Behind the silicone push button of an underwater housing, this part holds the button on its seal and carries the switch board. Measure from the plane where the board lies, toward the button. The button's flange is 33.6 mm across, and its back must be held at 5.9 mm, which compresses a sealing bead at 14.5 to 15.9 mm radius. Inside 7 mm radius the button flexes; its 4 mm stem ends at 5.1 mm. A switch, 6 × 6 mm with a body 3.5 mm high and a plunger that ends at 5 mm, hangs from the board's centre, and a lamp hangs 10.5 mm along x and must shine through. Four housing bosses for 2.9 mm screws, 6.4 mm across, end at 2 mm, at (±10.5, ±18). Water at 0.03 MPa pushes on a 27 mm opening. 50,000 a year, dry side.

The water pushes the button inward with 573 mm² × 0.03 MPa = 17 N, about 4 N for each screw. The squeezed bead pushes harder: 95 mm of soft silicone at roughly 1 N/mm gives 95 N, so each screw carries about 28 N in all. A shallow ABS cup takes that, injection moulded in one pull. Its 2 mm flange bends over the 3.7 mm between cup and screw; on a width of 13 mm that gives 12 MPa, and ABS yields near 40 MPa.

Its floor, 2.2 mm thick, presses on the flange at 5.9 mm. The cup is 34.4 mm across at its rim, so it covers the whole bead. Its 2 mm flange rests on the four bosses. Their height therefore sets the squeeze of the seal, whatever the torque on the screws.

Inside, the cup is 3.7 mm deep and 29.2 mm wide, which takes the switch body and the lamp. A 10.4 mm hole in the floor lets the stem reach the switch, and a 4 mm window passes the light.

The board lies on the flat top and shares the same four screws, through 3.2 mm holes. So the distance from the button's flange to the board depends on this one piece.

The part in FreeCAD (millimetres):

```python
"""Button clamp. Origin where the button board lies on it; the button is toward -z. Four screws hold its floor on the bead, and against the water's pressure on the button."""

import math
import FreeCAD as App
import Part
from FreeCAD import Vector

DRAFT = 1.0
SCREW_HOLE = 3.2
BUTTON_R = 13.5
BUTTON_SEAT_Z = 18.5
BUTTON_BOARD_Z, BUTTON_FLANGE_T, LAMP_X = 26, 1.6, 10.5
CLAMP_SCREW_X, CLAMP_SCREW_Y, CLAMP_EDGE = 10.5, 18, 3.8
CLAMP_SCREWS = [(sx * CLAMP_SCREW_X, sy * CLAMP_SCREW_Y) for sx in (1, -1) for sy in (1, -1)]
DOWN = Vector(0, 0, -1)


def tan(degrees):
    return math.tan(math.radians(degrees))


def post(diameter, z0, z1, angle):
    """A round boss or core pin with that diameter at z0."""
    tip = diameter / 2 - abs(z1 - z0) * tan(angle)
    return Part.makeCone(diameter / 2, tip, abs(z1 - z0), Vector(0, 0, z0), Vector(0, 0, z1 - z0))


def clamp_plate(thickness):
    x, y = CLAMP_SCREW_X + CLAMP_EDGE, CLAMP_SCREW_Y + CLAMP_EDGE
    plate = Part.makeBox(2 * x, 2 * y, thickness, Vector(-x, -y, -thickness))
    corners = [e for e in plate.Edges if e.BoundBox.ZLength > thickness / 2]
    return plate.makeFillet(CLAMP_EDGE, corners)


foot = BUTTON_SEAT_Z + BUTTON_FLANGE_T - BUTTON_BOARD_Z
part = post(2 * BUTTON_R + 7.4, 0, foot, DRAFT)
part = part.fuse(clamp_plate(2)).removeSplitter()
part = part.cut(post(2 * BUTTON_R + 2.2, 0, foot + 2.2, DRAFT))
part = part.cut(Part.makeCylinder(10.4 / 2, -foot, Vector(0, 0, 0), DOWN))
# window for the lamp
part = part.cut(Part.makeCylinder(4 / 2, -foot, Vector(LAMP_X, 0, 0), DOWN))
for x, y in CLAMP_SCREWS:
    part = part.cut(Part.makeCylinder(SCREW_HOLE / 2, 2, Vector(x, y, 0), DOWN))

result = part.removeSplitter()
Part.show(result)
```
